Two 6004 ball bearings, each 12 mm wide, sit on a 20 mm shaft end of a sweeper's roller. Their inner rings must be held apart so that the shaft's shoulder and a clip 38.5 mm from it locate the whole set. The spacer turns with the shaft at 530 rpm. Around it is a fixed housing land with a 37 mm bore, and the bearings' inner rings are 27 mm across at their faces. It carries only axial location forces. At two per machine, 600 are needed each year.

The length follows from the stack: 38.5 − 2 × 12 = 14.5 mm. The two end faces must be parallel, or they would tilt the rings, so I turn the sleeve from C45 bar and face both ends.

The outside is 25 mm, which bears on the inner rings and stays 1 mm inside their edge, clear of seals and outer rings. That leaves 6 mm to the fixed housing. The bore is 20.25 mm, so the sleeve slides over the shaft's tight bearing seat and centres closely enough at this speed. The wall is then about 2.4 mm, ample for location forces. Blackening protects it without building up on the faces.

The part in OpenSCAD (millimetres):

```openscad
// Bearing spacer.

$fn = 96;

BEARING = [20, 42, 12];  // 6004
HOUSING_L = 38.5;
SPACER_L = HOUSING_L - 2 * BEARING[2];
SPACER = [[10.125, 0], [12.5, 0], [12.5, SPACER_L], [10.125, SPACER_L]];  // between the inner rings

rotate_extrude()
    polygon(SPACER);
```
